Main body of a locking front differential; 2,000 a year. Sizes in mm; z runs along the axle from the ring gear's seat.

- Ring gear: 134 bore, ten M12 on 160 circle.
- Cap: joint at z -5, 111.97 spigot up to z 0; two countersunk M6 on 160, 90° from a bolt.
- Clutch gear, 103.8 across, stops at z 2.5; its spring, 87 to 99, ends at z 10.
- Cross shafts: four 18.94 ends at z 32, 90° apart, one in line with a bolt, up to 32 kN each.
- Their M8 pins: radius 55, heads 11.5 seated at z 73, 6.4 shank, 52 long.
- Pinion washers: sphere of radius 47 about z 32.
- Side gear: 84 across, its back edge chamfered 7; washer bears at z 67.1; hub 45.94, to z 78.
- Bearing: 45 x 26, seated at z 100.5, 30 kN.
- Axle: 36.8.
- Gear oil must reach the pinions.
- Room beyond the ring gear: 140 across.

The ring gear must pass over the body, so I make the barrel 124 mm, under its 134 mm bore. Around the 47 mm sphere that leaves 15 mm of wall, enough to hold the shaft ends and the M8 pins, with 3 mm of metal outside their threads.

Gears and washers enter from the cap side, through an 86 mm mouth that passes the 84 mm gear. Behind it come the sphere, the thrust face and a 46 mm hub bore. In front, the bore steps from 112 to 101 mm, and this step stops the clutch gear.

I forge it in 42CrMo4, tempered to 30 HRC, turn it from both ends and grind journal and pilot. The far end closes in a dome down to the journal, which saves metal. Four scallops in the dome give the pin heads 0.75 mm of room. Four 19 mm oil holes slant in at 45° between the shafts, where they miss pins and shaft bores.

The model, in FreeCAD:

```python
"""Case."""

import FreeCAD as App
import Part
from FreeCAD import Vector
from math import copysign, radians, sqrt, tan

EDGE = 0.5  # broken edges
LEAD = 1  # lead-in chamfers
END_PLAY = 0.1
FLANGE_D, FLANGE_T = 183, 5
PILOT_D, PILOT_L, PILOT_ROOT = 134, 10.5, 1
BOLTS, BOLT_CIRCLE, BOLT_HOLE, SCREW_ANGLE = 10, 160, 12.5, 90
SPIGOT_D = 112
SCREW_HOLE = 6.6
SCREW_SINK = 14
BEARING_BORE = 45
SEAT_D, SEAT_ROOT = BEARING_BORE + 0.02, 1
COVE_D, COVE_Z, COVE_R = 133, 12, 18.5
BARREL_D, BARREL_FROM, BARREL_TO = 124, 24, 73
DOME_D, DOME_R, DOME_TOP_D, DOME_TO = 107.5, 62.5, 66.5, 94.5
NECK_D, NECK_R, SHOULDER_D = 63, 7.5, 57
SHOULDER_Z, CASE_JOURNAL = 100.5, 23  # the bearing seats on the shoulder
APEX_Z, SHAFT_HOLE = 32, 19
OIL_HOLE, OIL_SLANT, OIL_DEPTH = 19, 45, 40
PIN_CIRCLE, SCALLOP_D, SCALLOP_CIRCLE = 110, 31, 128
SPHERE_R, MOUTH_D, FLOOR_CHAMFER = 47, 86, 7
SPRING_BORE, SPRING_SEAT_Z = 101, 10
PINIONS = 4
GEAR_BACK = 34
HUB_BORE, HUB_L, AXLE_BORE = 46, 12, 37
WASHER_T = 1
PIN_THREAD = 8
PIN_HOLE, PIN_HOLE_L, PIN_TAP = 6.8, 54, 15
PIN_RELIEF_D, PIN_RELIEF_L = 8.5, 2  # room for the thread's run-out under the head
STROKE = 5
CLUTCH_CLEAR = 0.5
SPLIT_Z = -FLANGE_T
CASE_END_Z = SHOULDER_Z + CASE_JOURNAL
THRUST = GEAR_BACK + WASHER_T + END_PLAY  # apex to each thrust face
HUB_FLOOR = THRUST + HUB_L
CLUTCH_Z = APEX_Z - GEAR_BACK - CLUTCH_CLEAR  # front of the clutch gear, unlocked
SPHERE_HALF = sqrt(SPHERE_R**2 - (MOUTH_D / 2) ** 2)
CASE_OUTSIDE = [
    (SEAT_D / 2 - LEAD, CASE_END_Z), (SEAT_D / 2, CASE_END_Z - LEAD), (SEAT_D / 2, SHOULDER_Z + SEAT_ROOT),
    (SEAT_D / 2 + SEAT_ROOT, SHOULDER_Z, -SEAT_ROOT), (SHOULDER_D / 2, SHOULDER_Z), (NECK_D / 2, DOME_TO, -NECK_R),
    (DOME_TOP_D / 2, DOME_TO), (DOME_D / 2, BARREL_TO, DOME_R), (BARREL_D / 2 - EDGE, BARREL_TO),
    (BARREL_D / 2, BARREL_TO - EDGE), (BARREL_D / 2, BARREL_FROM), (COVE_D / 2, COVE_Z, -COVE_R), (PILOT_D / 2, PILOT_L),
    (PILOT_D / 2, PILOT_ROOT), (PILOT_D / 2 + PILOT_ROOT, 0, -PILOT_ROOT), (FLANGE_D / 2 - EDGE, 0), (FLANGE_D / 2, -EDGE)]
CASE_RIM = [(FLANGE_D / 2, SPLIT_Z + EDGE), (FLANGE_D / 2 - EDGE, SPLIT_Z)]
CASE_INSIDE = [
    (SPIGOT_D / 2 + LEAD, SPLIT_Z), (SPIGOT_D / 2, SPLIT_Z + LEAD), (SPIGOT_D / 2, CLUTCH_Z + STROKE),
    (SPRING_BORE / 2, CLUTCH_Z + STROKE), (SPRING_BORE / 2, SPRING_SEAT_Z), (MOUTH_D / 2, SPRING_SEAT_Z),
    (MOUTH_D / 2, APEX_Z - SPHERE_HALF), (MOUTH_D / 2, APEX_Z + SPHERE_HALF, -SPHERE_R),
    (MOUTH_D / 2, APEX_Z + THRUST - FLOOR_CHAMFER), (MOUTH_D / 2 - FLOOR_CHAMFER, APEX_Z + THRUST),
    (HUB_BORE / 2 + LEAD, APEX_Z + THRUST), (HUB_BORE / 2, APEX_Z + THRUST + LEAD), (HUB_BORE / 2, APEX_Z + HUB_FLOOR),
    (AXLE_BORE / 2, APEX_Z + HUB_FLOOR)]
CASE_AXLE_BORE = [(AXLE_BORE / 2, CASE_END_Z - EDGE), (AXLE_BORE / 2 + EDGE, CASE_END_Z)]
ORIGIN, Z_AXIS = Vector(0, 0, 0), Vector(0, 0, 1)


def section(points):
    """A closed outline in the XZ plane, to be revolved about Z."""
    edges = []
    start = Vector(points[0][0], 0, points[0][1])
    for point in points[1:] + points[:1]:
        end = Vector(point[0], 0, point[1])
        if len(point) == 3:
            # a positive radius bulges to the left of the way, a negative one to the right
            radius = point[2]
            chord = end - start
            sag = copysign(abs(radius) - sqrt(radius**2 - (chord.Length / 2) ** 2), radius)
            middle = (start + end) * 0.5 + Vector(-chord.z, 0, chord.x) * (sag / chord.Length)
            edges.append(Part.Arc(start, middle, end).toShape())
        else:
            edges.append(Part.LineSegment(start, end).toShape())
        start = end
    return Part.Face(Part.Wire(edges))


def drilling(d, depth):
    """The room that a 118 degree drill leaves; depth is that of its full diameter."""
    point = d / 2 / tan(radians(59))
    outline = section([(0, d), (d / 2, d), (d / 2, -depth), (0, -depth - point)])
    return outline.revolve(ORIGIN, Z_AXIS, 360)


case = section(CASE_OUTSIDE + CASE_RIM + CASE_INSIDE + CASE_AXLE_BORE).revolve(ORIGIN, Z_AXIS, 360)

bolt_hole = Part.makeCylinder(BOLT_HOLE / 2, FLANGE_T, Vector(BOLT_CIRCLE / 2, 0, -FLANGE_T))
for i in range(BOLTS):
    case = case.cut(bolt_hole.rotated(ORIGIN, Z_AXIS, i * 360 / BOLTS))

screw_hole = Part.makeCylinder(SCREW_HOLE / 2, FLANGE_T, Vector(BOLT_CIRCLE / 2, 0, -FLANGE_T))
screw_sink = Part.makeCone(0, SCREW_SINK / 2, SCREW_SINK / 2, Vector(BOLT_CIRCLE / 2, 0, -SCREW_SINK / 2))
for angle in (SCREW_ANGLE, SCREW_ANGLE + 180):
    for tool in (screw_hole, screw_sink):
        case = case.cut(tool.rotated(ORIGIN, Z_AXIS, angle))

# room for the pin heads
scallop = Part.makeCylinder(SCALLOP_D / 2, DOME_TO - BARREL_TO, Vector(SCALLOP_CIRCLE / 2, 0, BARREL_TO))
for i in range(PINIONS):
    case = case.cut(scallop.rotated(ORIGIN, Z_AXIS, i * 360 / PINIONS))
case = case.removeSplitter()

pin = Vector(PIN_CIRCLE / 2, 0, BARREL_TO)
pin_hole = drilling(PIN_HOLE, PIN_HOLE_L).translated(pin)
pin_thread = Part.makeCylinder(PIN_THREAD / 2, PIN_TAP, pin, Vector(0, 0, -1))
pin_relief = drilling(PIN_RELIEF_D, PIN_RELIEF_L).translated(pin)
shaft_hole = Part.makeCylinder(SHAFT_HOLE / 2, PILOT_D / 2, Vector(0, 0, APEX_Z), Vector(1, 0, 0))
oil_hole = Part.makeCylinder(
    OIL_HOLE / 2, OIL_DEPTH, Vector(BARREL_D / 2, 0, BARREL_TO), Vector(-tan(radians(OIL_SLANT)), 0, -1)
)

for angle in range(0, 360, 360 // PINIONS):
    for tool in (pin_hole, pin_thread, pin_relief, shaft_hole):
        case = case.cut(tool.rotated(ORIGIN, Z_AXIS, angle))
    between = angle + 180 / PINIONS
    case = case.cut(oil_hole.rotated(ORIGIN, Z_AXIS, between))

result = case
Part.show(result)
```
